- One of two flat side members that join three servo brackets into the spine of a 0.85 kg walking robot.
- Datum: the lower screw row, 22 mm above the floor; x runs backward and y up.
- Front bracket: M3 at x = -56 and -36 on y = 0, which are enough; its hole at x = -46 is plain and has no nut.
- Rear bracket: M3 at x = 47, 67 and 77 on y = 0.
- On y = 0 and in the rail's own plane, a claw's angle ends at x = -61 and a tail plate begins at x = 82.5.
- Upright bracket: M3 at x = -32.5, y = 18.5 and 28.5. Its servo reacts up to 1.6 N m about the x axis, shared by both rails.
- Between x = -5 and 20 a leg frame rocks overhead: stay below y = 24 there.
- Lifted by a claw, the pair bends by about 1 N m in its own plane.
- A flat servo lead has to be tied along the rail.
- 400 a year, used indoors.

All three brackets meet the rail in one plane, so it can be a single flat plate with no bends: 2 mm 5052 aluminium, laser-cut, 142.5 mm long and 38.5 mm high. A separate post for the upright bracket would add a joint just where the servo's torque comes in. So the post is cut in one with the rail, and widens from 10 mm at its top to 18 at its base.

The strip is 10 mm wide at the holes on y = 0 and 12 at its crest, which leaves 3.4 mm beside each 3.2 mm hole. Only ahead of the hole at x = -36 does it taper, to 9 mm at the first hole, with 2.9 mm beside it. With half of the 1 N m on each rail, the net section of 32 mm³ sees 16 MPa, and the 26 mm³ at the first hole would see 19, far below the yield of 193. The servo's 1.6 N m asks more: over the 32 mm between the middles of the two rails, it pushes one up and the other down by 50 N. If the rear bracket, 80 mm behind the post, takes all of it, each rail bends in an S by 50 N x 40 mm = 2 N m, which is 62 MPa at the holes. Beside the rear slot, two strips at least 3.5 mm wide share the 50 N over 24.5 mm and see about 90 MPa, still under half the yield. Width is therefore set by the holes and not by strength.

From the front holes the strip rises 8 mm to a crest just behind the post, and then slopes down to the rear holes. Two slots, 3.2 mm wide, follow this slope and take the cable ties for the lead.

The rear end, with a radius of 5 mm, clears the tail plate by 0.5 mm. At the front the same radius would touch the claw's angle at x = -61 and leave nothing for tolerance. The front end therefore has a radius of 4.5 mm, which gives 0.5 mm there too and leaves 2.9 mm of metal ahead of the hole.

The model, in FreeCAD:

```python
"""Spine rail."""

import math
import FreeCAD as App
import Part
from FreeCAD import Vector

T = 2
HOLE = 3.2  # clearance for M3
GRID = 10
EDGE = 5  # hole centre to plate edge
HORN_TOP = 16.5
FRONT_X, MIDDLE_X, REAR_X = -74, 8, 69
CRADLE_Z = 32  # top of the yaw cradles; their servos hang under it by the ears
ROLL_Z = 69.5  # the roll servo's lower end passes over the front servo
CRADLE_HOLES = [-22 + GRID * k for k in range(7)]  # along the flange, from the servo's axis
CRADLE_ROWS = (10, 18)  # under the top face
CRADLE_NUTS = [CRADLE_HOLES[k] for k in (0, 2, 3, 4, 6)]  # in the upper row
RAIL_Z = CRADLE_Z - CRADLE_ROWS[0]
ROLL_HOLES, ROLL_ROW = (-1, 9, 19, 29), 12
ROLL_NUTS = ROLL_HOLES[2:]
RAIL_RISE = 8
RAIL_SLOTS = ((0.03, 0.38), (0.51, 0.86))  # shares of the rail's slope, from its crest
HIP_W = 20
ROLL_HOOD_FACE = HIP_W / 2 + T
ROLL_EAR_X = MIDDLE_X - ROLL_HOOD_FACE - HORN_TOP


def polar(centre, radius, angle):
    """The point at a radius and angle from a centre, on the plate's underside."""
    return Vector(centre.x + radius * math.cos(angle), centre.y + radius * math.sin(angle), -T / 2)


def bar(*ends):
    """A strip round a chain of (place, radius), with straight flanks."""
    loop = list(ends) + list(ends[-2:0:-1])  # there and back, with the flank on the right
    flanks = []  # the angle each flank faces
    for (a, ra), (b, rb) in zip(loop, loop[1:] + loop[:1]):
        lean = math.acos((ra - rb) / (b - a).Length)
        flanks.append(math.atan2(b.y - a.y, b.x - a.x) - lean)

    corners = []
    for i, (place, radius) in enumerate(loop):
        turn = (flanks[i] - flanks[i - 1]) % (2 * math.pi)
        if turn > 1.5 * math.pi:  # an inside bend, where the flanks meet in a corner
            turn -= 2 * math.pi
            corners.append([polar(place, radius / math.cos(turn / 2), flanks[i - 1] + turn / 2)])
        else:
            corners.append([polar(place, radius, flanks[i - 1] + turn * share) for share in (0, 0.5, 1)])

    edges = []
    for i, corner in enumerate(corners):
        edges.append(Part.LineSegment(corners[i - 1][-1], corner[0]).toShape())
        if len(corner) == 3:
            edges.append(Part.Arc(*corner).toShape())
    return Part.Face(Part.Wire(edges)).extrude(Vector(0, 0, T))


RAIL_FRONT = [FRONT_X + x for x in CRADLE_HOLES[4:]]
RAIL_REAR = [REAR_X + x for x in CRADLE_NUTS[:3]]
RAIL_POST = [(ROLL_EAR_X - ROLL_ROW, ROLL_Z - down) for down in ROLL_NUTS]
RAIL_CREST, RAIL_FOOT = Vector(RAIL_POST[0][0] + GRID, RAIL_RISE, 0), Vector(RAIL_REAR[0], 0, 0)  # the ends of its slope

post_x, post_top = RAIL_POST[0][0], RAIL_POST[0][1] - RAIL_Z
rail = bar(
    (Vector(RAIL_FRONT[0], 0, 0), EDGE - 0.5),  # the smaller front end clears the claw's angle
    (Vector(RAIL_FRONT[-1], 0, 0), EDGE),
    (RAIL_CREST, EDGE + 1),
    (RAIL_FOOT, EDGE),
    (Vector(RAIL_REAR[-1], 0, 0), EDGE),
)
post = bar((Vector(post_x, RAIL_RISE - 1, 0), 2 * EDGE - 1), (Vector(post_x, post_top, 0), EDGE))
rail = rail.fuse(post).removeSplitter()

holes = [(x, 0) for x in RAIL_FRONT + RAIL_REAR] + [(x, z - RAIL_Z) for x, z in RAIL_POST]
cuts = [Part.makeCylinder(HOLE / 2, T, Vector(x, y, -T / 2)) for x, y in holes]
for slot in RAIL_SLOTS:
    cuts.append(bar(*[(RAIL_CREST + (RAIL_FOOT - RAIL_CREST) * t, HOLE / 2) for t in slot]))
rail = rail.cut(cuts)

result = rail
Part.show(result)
```
